Please draw the upper abutment for a suspension spring on a service robot's wheel arm. Datum: the shoulder of a fixed upright rod, z up.

The rod is 8 mm below the shoulder and continues above it as an M6 stud 13 long, which takes a lock nut 7 high. A coil spring, 26 outside and 22 inside, stands round the rod and pushes up with 38 N; its upper end belongs at z 0. The spring's moving lower seat has its top at z −48 when the robot stands level.

This piece also ends the arm's upward travel, after 16 mm. A rubber sleeve on the rod, 18 outside and 9 long, goes between it and the seat as the cushion. The stop may take 240 N, when half the laden robot rests on one tyre.

The spring must not rub on the rod. 4,000 a year, indoors.

One round piece can do both jobs, so it is turned from 6061 bar: a flange for the spring and a long spigot for the stop.

The spigot's length follows from the travel. The seat is 48 mm down, less 16 mm of travel and 9 mm of rubber, which leaves 23 mm. At 21 mm in diameter it also guides the spring, with 0.5 mm of room all round, and keeps the coils off the rod. Its end is chamfered by 1 mm, so the spring slips over.

The bore is 8.3 mm over the full 23 mm, which holds the cap upright on the rod. It steps to 6.2 mm at the shoulder, where the nut clamps the 3 mm flange. Flange and nut use 10 of the stud's 13 mm.

The sleeve bears on a ring from 8.3 to 18 mm, about 200 mm², so 240 N presses on it with 1.2 MPa. The flange is 28 mm across and covers the whole coil.

The model, in build123d:

```python
"""Spring cap."""

from build123d import *

ROD_STUD_D = 6
SEAT_D = 28
SEAT_SPIGOT = 21
CAP_T, CAP_SPIGOT_L, CAP_BORE = 3, 23, 8.3


def turned(profile):
    """A round piece about z, from the radius and height of each corner."""
    with BuildPart() as piece:
        with BuildSketch(Plane.XZ):
            with BuildLine():
                Polyline(*profile, close=True)
            make_face()
        revolve(axis=Axis.Z)
    return piece.part


hole, socket, spigot = (ROD_STUD_D + 0.2) / 2, CAP_BORE / 2, SEAT_SPIGOT / 2
with BuildPart() as cap:
    add(turned([(hole, CAP_T), (SEAT_D / 2 - 0.5, CAP_T), (SEAT_D / 2, CAP_T - 0.5), (SEAT_D / 2, 0), (spigot, 0), (spigot, 1 - CAP_SPIGOT_L), (spigot - 1, -CAP_SPIGOT_L),
                (socket, -CAP_SPIGOT_L), (socket, 0), (hole, 0)]))

result = cap.part
```
